A small tracked robot has an upright in each side of its front frame, which carries the front axle's bearing seat. Heights count from the axle's centre.

- The frame's side plate lies against the outer face, and its lower edge is 31.8 mm below the axle.
- The end of a cross beam, 60 wide and 40 high, meets the inner face from 38.2 to 78.2 mm up. Plate and beam end are 25 mm apart.
- A top rail's underside is 150.2 mm up.
- A round bearing boss, 52 mm across, passes through at the axle.
- A 16 mm stop pin passes through 111 mm above it.
- In a drop the wheel pushes up with 1.9 kN, 112 mm outside the side plate's inner face. The pin takes 1 kN fore and aft, 62 mm outside that face.
- Outdoor use; ten a year.

The post must join plate, rail and beam, and still be whole after a 52 mm boss has gone through it. A closed section suits the twisting and bending from wheel and stop pin, and S235 tube welds to all its neighbours, so it is sawn from 60 × 25 × 1.5 rectangular tube.

The 25 mm depth fills the space between plate and beam. The width follows from the boss: its hole is 52.2 mm, and in a 60 mm tube 2.4 mm remains between the hole and the inner face of each side wall. Both side walls run through uncut. A 50 mm tube would be cut in two.

The length is 182 mm, from the plate's lower edge to the rail. Both holes, 52.2 and 16.2 mm, go through both broad walls, so boss and pin are each held at two places 25 mm apart. The 0.2 mm of play lets them slide in before welding.

CAD program (CadQuery, mm):

```python
"""Post. Its z starts at the foot, 31.8 mm below the axle's centre; TOP_Z, POST_FOOT_Z and AXLE_Z count from the floor."""

import math
import cadquery as cq

TOP_Z = 302
TUBE = 25
TUBE_WALL = 1.5
POST_WIDTH, POST_FOOT_Z = 60, 95
BOSS = 52
FLIPPER_STOP = 16
FLIPPER_STOP_R = 111
LINK = 12.7
LINK_HIGH = 9.9
TRACK_R = 117
CLEAT_HIGH = 5

TYRE_R = math.sqrt(TRACK_R**2 - LINK**2 / 4) + LINK_HIGH / 2
AXLE_Z = TYRE_R + CLEAT_HIGH
FLIPPER_STOP_AT = (0, AXLE_Z + FLIPPER_STOP_R)


def box_tube(wide, high, long):
    """Rectangular tube along z, from z = 0."""
    outside = cq.Workplane("XY").rect(wide, high).extrude(long).edges("|Z").fillet(2 * TUBE_WALL)
    inside = (
        cq.Workplane("XY")
        .rect(wide - 2 * TUBE_WALL, high - 2 * TUBE_WALL)
        .extrude(long)
        .edges("|Z")
        .fillet(TUBE_WALL)
    )
    return outside.cut(inside)


axle_hole = (
    cq.Workplane("XZ")
    .center(0, AXLE_Z - POST_FOOT_Z)
    .circle((BOSS + 0.2) / 2)
    .extrude(TUBE, both=True)
)
flipper_stop_hole = (
    cq.Workplane("XZ")
    .center(0, FLIPPER_STOP_AT[1] - POST_FOOT_Z)
    .circle((FLIPPER_STOP + 0.2) / 2)
    .extrude(TUBE, both=True)
)

result = (
    box_tube(POST_WIDTH, TUBE, TOP_Z - TUBE - POST_FOOT_Z)
    .cut(axle_hole)
    .cut(flipper_stop_hole)
)
```
